- Seals the lid of an electronics box against dust and splashes. Field staff open the lid now and then.
- Datum: centre of the box.
- The box's flat rim measures 172 x 160 mm outside, with 11 mm corners. Its inner edge is about 160 x 148 mm.
- The lid is a flat 2 mm sheet with the rim's outline, held by four screws into spacers at 73 mm and 67.5 mm from the centre lines. The spacers are 6.4 mm across and set the gap between rim and lid at 2.1 mm.
- The seal must not touch the spacers.
- It is bonded to the rim.
- Quantity: 1,500 a year.

The spacers fix the gap, so the seal's thickness decides how hard it is pressed. I choose 3 mm closed-cell foam: in 2.1 mm it is squeezed by 30 percent, enough to follow a moulded rim. It has to be soft, as the thin lid is held only at its corners and would bow over a hard gasket.

The ring is 8 mm wide, flush with the rim outside, with an opening of 156 x 144 mm. It overhangs the rim's inner edge by about 2 mm. If it is stuck down 1 mm off, the land is still covered whole on one side; on the other its outer 1 mm lies bare, and 5 of its 6 mm still seal. At the tightest place the spacers reach to 70.7 mm and the opening's edge is at 72, which leaves 1.3 mm.

A plain flat ring comes out of the sheet in one stroke of a steel-rule die, with no joint in the corners to leak.

The model, in FreeCAD:

```python
"""Box seal."""

import FreeCAD as App
import Part
from FreeCAD import Vector

SEAL_W = 8
SEAL_T = 3
BOX_SIZE = (156, 144)
SEAL_CORNER = 3


def grown(size, by):
    """Length, width and corner radius of a seal's opening, grown all round."""
    return size[0] + 2 * by, size[1] + 2 * by, SEAL_CORNER + by


def rounded_box(length, width, radius):
    """Box of the seal's thickness, centred on the origin, with rounded corners."""
    box = Part.makeBox(length, width, SEAL_T, Vector(-length / 2, -width / 2, 0))
    corners = [e for e in box.Edges if e.BoundBox.ZLength > SEAL_T / 2]
    return box.makeFillet(radius, corners)


size = BOX_SIZE

outer = rounded_box(*grown(size, SEAL_W))
opening = rounded_box(*grown(size, 0))

result = outer.cut(opening)
Part.show(result)
```
